The sheet top of a cabinet needs firm points to stand on and to be held down by. Each is a short pillar between two neighbours:

1. Above, 1.5 mm steel sheet, its underside 52.5 mm over the plate below. The pillar is welded to it, and no screw head may show on top.
2. Below, a 20 mm steel plate with a 7 mm hole. An M6 x 30 screw comes up through it from underneath.

Someone may lean on the top with 500 N over a single pillar. Sheet and pillars are powder coated together, and the top must come off again for service. Five in each cabinet, 1,000 a year.

With the joint above welded and the one below screwed, a plain round pillar with one thread is enough. I turn it from 15 mm bright bar in S235, which welds to the sheet, and part it off at 52.5 mm. At 1,000 a year that is a quick bar job.

The screw leaves 30 - 20 = 10 mm in the pillar, so the M6 thread is 12 mm deep. Fifteen millimetres of diameter leaves 4.5 mm of wall round it and gives a foot that covers the 7 mm hole well. Strength doesn't matter here: 500 N on the threaded section's 148 mm² is 3.4 MPa.

The threaded end has a 0.5 mm chamfer so that it sits flat. The other end stays sharp for the weld. Powder in the M6 thread would keep the screw out, so each thread is plugged before the top is coated.

The part in build123d (millimetres):

```python
"""Deck post."""

import math
from functools import cache
from build123d import *

sheet = 1.5
deck_z = 850
seat_top = 796
PITCH = {3: 0.5, 4: 0.7, 5: 0.8, 6: 1, 8: 1.25, 10: 1.5, 12: 1.75}
X = (1, 0, 0)
Y = (0, 1, 0)
Z = (0, 0, 1)
ADD = Mode.ADD
CUT = Mode.SUBTRACT
FOOT = (Align.CENTER, Align.CENTER, Align.MIN)


def toward(point, way, x_dir=None):
    """A place at point whose z axis lies along way."""
    return Location(Plane(origin=point, x_dir=x_dir or (Y if abs(Vector(way).normalized().X) > 0.99 else Vector(X) - Vector(way).normalized() * Vector(way).normalized().X), z_dir=way))


def path(points, closed):
    """Lines through points (x, y), with an arc at each (x, y, radius)."""
    corners, runs = [Vector(p[0], p[1]) for p in points], []
    for k, p in enumerate(corners):
        r = points[k][2] if len(points[k]) > 2 else 0
        if not r:
            runs.append((p, None, p))
            continue
        a, b = (corners[k - 1] - p).normalized(), (corners[(k + 1) % len(corners)] - p).normalized()
        half = math.acos(a.dot(b)) / 2
        runs.append((p + a * (r / math.tan(half)), p + (a + b).normalized() * (r / math.sin(half) - r), p + b * (r / math.tan(half))))
    edges = []
    for k, (start, middle, end) in enumerate(runs):
        if middle is not None:
            edges.append(Edge.make_three_point_arc(start, middle, end))
        if (closed or k + 1 < len(runs)) and (runs[(k + 1) % len(runs)][0] - end).length > 1e-6:
            edges.append(Edge.make_line(end, runs[(k + 1) % len(runs)][0]))
    return edges


def outline(points, holes=()):
    """A sketch inside points, less round holes (x, y, diameter)."""
    return Face(Wire(path(points, True)), [Wire.make_circle(d / 2, Plane((x, y, 0))) for x, y, d in holes])


def rods(points, way, d, length, mode=ADD):
    with Locations(*(toward(p, way) for p in points)):
        Cylinder(d / 2, length, align=FOOT, mode=mode)


def turned(profile, mode=ADD, at=Location()):
    """Revolves (radius, z) points about z."""
    add(at * Solid.revolve(Plane.XZ * outline(profile), 360, Axis.Z), mode=mode)


def holes(points, way, d, depth):
    rods(points, way, d, depth, CUT)


def tapped(points, way, m, depth):
    """A blind thread over its deeper tap drill."""
    holes(points, way, m, depth)
    holes(points, way, m - PITCH[m], depth + 2 * PITCH[m])


@cache
def make_deck_post():
    with BuildPart() as p:
        turned([(0, 0), (7, 0), (7.5, 0.5), (7.5, deck_z - sheet - seat_top), (0, deck_z - sheet - seat_top)])
        tapped([(0, 0, 0)], Z, 6, 12)
    return p.part


result = make_deck_post()
```
